Above a gantry's carriage, cables pass from one cable chain to another through this part, which stands on a 60 mm square steel post; 60 a year. Datum is the centre of the post's top. A cable chain's bracket, 110 mm wide, hangs on a wall 100 mm to the left, with M6 screws 232 and 282 mm forward and 57 mm up; it bends that wall with 12 N·m. Two valves on that wall use M5 screws 39 and 179 mm forward, 42 mm up. A terminal box, 64 x 150 mm, stands on the floor with M4 screws 16 mm to the right, 56 and 172 mm forward. A roof plate rests 80 mm up, from 31 mm behind the datum backward. Cables enter from behind; five lines of 8 to 16 mm pass through the floor beside the post, in an opening lined with rubber edge trim that takes 1.5 mm all round.

A channel that is open at the top gives a floor for the box, a wall for chain and valves and a rest for the roof, all from one sheet with two bends. It is 155 mm wide, 80 mm high and 440 mm long, in 3 mm S235, cut by laser with all its holes.

The chain decides the thickness. Over the bracket's 110 mm, the wall's section modulus is 110 x 3² / 6 = 165 mm³, so 12 N·m gives 73 MPa.

The five lines pass through one slot, 114 x 54 mm, between the left wall and the terminal box. It is large enough to pass them with their ends on, and stays 20 mm clear of the post's nearest corner. Its long edge is 17 mm from the left wall's outer face, because the usual 20 or 24 mm die for 3 mm sheet needs 14 or 17 mm. At 11 mm the slot would have more room beside the terminal box, but would be 3 or 6 mm short of that, and bending would pull its edge out of line. The 13 mm that are left to the box are enough. The rear end is open for the incoming cables.

The model, in OpenSCAD:

```openscad
// Tray.

$fn = 96;
eps = 0.01;

function grid(us, vs) = [for (u = us, v = vs) [u, v]];
function row(count, pitch, middle = 0) = [for (i = [0 : count - 1]) middle + (i - (count - 1) / 2) * pitch];
function shifted(points, by) = [for (p = points) p + by];

CLEAR_4 = 4.5;
CLEAR_5 = 5.5;
CLEAR_6 = 6.6;
BEAM_D = 250;
BEAM_FACE = -BEAM_D / 2;
PAD_T = 15.5;
SEAT_Y = BEAM_FACE - PAD_T;
GUIDE_TOP = 42;
CAR_T = 20;
CAR_SEAT = 1.5;
CAR_BACK = SEAT_Y - GUIDE_TOP + CAR_SEAT;
CAR_FACE = CAR_BACK - CAR_T;
POST_X = -300;
TRAY_X = [-400, -245];
TRAY_Y = [-510, -70];
TRAY_Z = [2913, 2993];
TRAY_T = 3;
VALVES_AT = [-300, 2955];
VALVE_SCREWS = row(2, 140);
TERMINALS_AT = [-284, -305];
TERMINAL_SCREWS = row(2, 116);
END_SCREWS = grid(row(2, 50), [-40]);
Z_CHAIN_Y = -448;
Z_CHAIN_START_Z = 3010;

POST_Y = CAR_FACE + CAR_T / 2;
TRAY_H = TRAY_Z[1] - TRAY_Z[0];
Z_START_SCREWS = shifted(END_SCREWS, [Z_CHAIN_Y, Z_CHAIN_START_Z]);
TRAY_VALVE_SCREWS = shifted(grid(VALVE_SCREWS, [0]), VALVES_AT);
TRAY_TERMINAL_SCREWS = shifted(grid([0], TERMINAL_SCREWS), TERMINALS_AT);
TRAY_OUTLET = [-356, -290];  // its edge is 17 from the left wall's outer face, clear of the bending die's mouth
TRAY_OUTLET_SIZE = [54, 114];

x0 = TRAY_X[0] - POST_X;
x1 = TRAY_X[1] - POST_X;

// A rectangle with its two lower corners rounded.
module trough(left, right, bottom, top, radius) {
    hull() {
        for (x = [left + radius, right - radius])
            translate([x, bottom + radius]) circle(radius);
        translate([left, bottom + radius])
            square([right - left, top - bottom - radius]);
    }
}

// The section of the bent sheet: radius is the inner one.
module folded(thickness, radius) {
    difference() {
        trough(x0, x1, 0, TRAY_H, radius + thickness);
        trough(x0 + thickness, x1 - thickness, thickness, TRAY_H + 1, radius);
    }
}

module slot(width, length) {
    hull()
        for (y = row(2, length - width))
            translate([0, y]) circle(d = width);
}

// Holes through the left wall, at [y, z].
module wall_holes(d, at) {
    for (p = at)
        translate([x0 - eps, p[0], p[1]])
            rotate([0, 90, 0])
                cylinder(d = d, h = TRAY_T + 2 * eps);
}

// Holes through the floor, at [x, y].
module floor_holes(d, at) {
    for (p = at)
        translate([p[0], p[1], -eps])
            cylinder(d = d, h = TRAY_T + 2 * eps);
}

module tray() {
    difference() {
        translate([0, TRAY_Y[1] - POST_Y, 0])
            rotate([90, 0, 0])
                linear_extrude(height = TRAY_Y[1] - TRAY_Y[0])
                    folded(TRAY_T, TRAY_T);

        translate([TRAY_OUTLET[0] - POST_X, TRAY_OUTLET[1] - POST_Y, -eps])
            linear_extrude(height = TRAY_T + 2 * eps)
                slot(TRAY_OUTLET_SIZE[0], TRAY_OUTLET_SIZE[1]);

        wall_holes(CLEAR_6, shifted(Z_START_SCREWS, [-POST_Y, -TRAY_Z[0]]));
        wall_holes(CLEAR_5, shifted(TRAY_VALVE_SCREWS, [-POST_Y, -TRAY_Z[0]]));
        floor_holes(CLEAR_4, shifted(TRAY_TERMINAL_SCREWS, [-POST_X, -POST_Y]));
    }
}

tray();
```
